- One of four brackets that hang two carbon rails under a drone's body. The rails carry its engine and payload.
- Datum: the rail's axis. The rail is 12 mm across and must be held without drilling it.
- The body plate's underside is 145 mm above. It has holes for M4 screws, 1 mm and 19 mm outboard of the datum; the screws reach 7 mm below it.
- Loads: 70 N down in a 3 g landing, and 15 N along the rail when the drone brakes.
- The rail must slide out for service.
- Engine vibration at 217 Hz, petrol splashes.
- 600 needed a year.

The shape is flat, so it is milled from 8 mm plate of 6061 and then tapped from its edges. Nothing has to be bent or welded, and the finish is paint.

The upright is 13 mm wide and runs 14.5 mm outboard of the rail. That offset costs little: 70 N × 14.5 mm is 1 N·m, about 5 MPa. Braking is the harder case, since it bends the plate across its thin way. 15 N over 121 mm is 1.8 N·m, or 13 MPa.

At the top the plate widens to a 28 mm foot for the two M4 threads, 9 mm deep. The 8 mm thickness leaves 2 mm of metal on each side of them.

The rail passes through a 12.03 mm bore, slit below by 1.5 mm. An M3 screw 11.5 mm under the axis draws the jaws together, so the tube is gripped all round and keeps its full section.

The model, in build123d:

```python
"""Hanger, drawn lying: the rail's axis is at x = y = 0; x runs outboard, y up and z along the rail."""

from build123d import *

ARM_Z = 422
PITCH = {2: 0.4, 2.5: 0.45, 3: 0.5, 4: 0.7, 5: 0.8, 6: 1, 8: 1.25, 10: 1}
CLEAR = {3: 3.4, 4: 4.5, 5: 5.5}  # clearance holes for screws
LEAD_IN = 0.6  # the chamfer at the mouth of a seat
PLATE_T = 3
PLATE_GAP = 46
FLOOR_Z = ARM_Z - PLATE_GAP / 2  # top of the lower plate
BELLY_Z = FLOOR_Z - PLATE_T
SLIT_W = 1.5
RAIL_Z = 251
RAIL_D = 12
HANGER_T = 8
HANGER_SCREWS = (1, 19)
HANGER_CLAMP_Z = -11.5
DOWN = (Align.CENTER, Align.CENTER, Align.MAX)


def seat(point, out=(0, 0, 1)):
    """The place of a screw or hole whose head looks along out."""
    return Plane(point, z_dir=out).location


def outline(points, plane=Plane.XY):
    """A sketch through (x, y) or (x, y, corner radius)."""
    with BuildSketch(plane) as sketch:
        with BuildLine():
            Polyline(*[p[:2] for p in points], close=True)
        make_face()
        for x, y, radius in [p for p in points if len(p) > 2 and p[2]]:
            fillet(sketch.vertices().sort_by_distance((x, y, 0))[0], radius)
    return sketch.sketch


def holes(points, d, depth, out=(0, 0, 1)):
    with Locations(*[seat(p, out) for p in points]):
        Cylinder(d / 2, depth, align=DOWN, mode=Mode.SUBTRACT)


def seats(points, d, depth, out=(0, 0, 1), lead=LEAD_IN):
    """Bores with a chamfered mouth."""
    holes(points, d, depth, out)
    with Locations(*[seat(p, out) for p in points]):
        Cone(d / 2, d / 2 + lead, lead, align=DOWN, mode=Mode.SUBTRACT)


def tapped(points, d, depth, out=(0, 0, 1)):
    """Blind threads, drilled three pitches deeper."""
    holes(points, d, depth, out)
    holes(points, d - PITCH[d], depth + 3 * PITCH[d], out)


def block(x, y, z, mode=Mode.ADD):
    with Locations((sum(x) / 2, sum(y) / 2, sum(z) / 2)):
        Box(abs(x[1] - x[0]), abs(y[1] - y[0]), abs(z[1] - z[0]), mode=mode)


HANGER_TOP = BELLY_Z - RAIL_Z

with BuildPart() as hanger:
    extrude(outline([(-8, -16, 3), (8, -16, 3), (21, 18, 20), (21, HANGER_TOP - 24, 12), (HANGER_SCREWS[1] + 5, HANGER_TOP - 15, 6), (HANGER_SCREWS[1] + 5, HANGER_TOP),
                     (HANGER_SCREWS[0] - 5, HANGER_TOP), (HANGER_SCREWS[0] - 5, HANGER_TOP - 14, 4), (8, HANGER_TOP - 26, 12), (8, 19, 8), (-8, 8, 8)]), HANGER_T, dir=(0, 0, 1))
    seats([(0, 0, HANGER_T)], RAIL_D + 0.03, HANGER_T)
    tapped([(x, HANGER_TOP, HANGER_T / 2) for x in HANGER_SCREWS], 4, 9, (0, 1, 0))
    holes([(-8, HANGER_CLAMP_Z, HANGER_T / 2)], CLEAR[3], 8, (-1, 0, 0))
    holes([(0, HANGER_CLAMP_Z, HANGER_T / 2)], 3, 12, (-1, 0, 0))
    block((-SLIT_W / 2, SLIT_W / 2), (-16, 0), (0, HANGER_T), Mode.SUBTRACT)

result = hanger.part
```
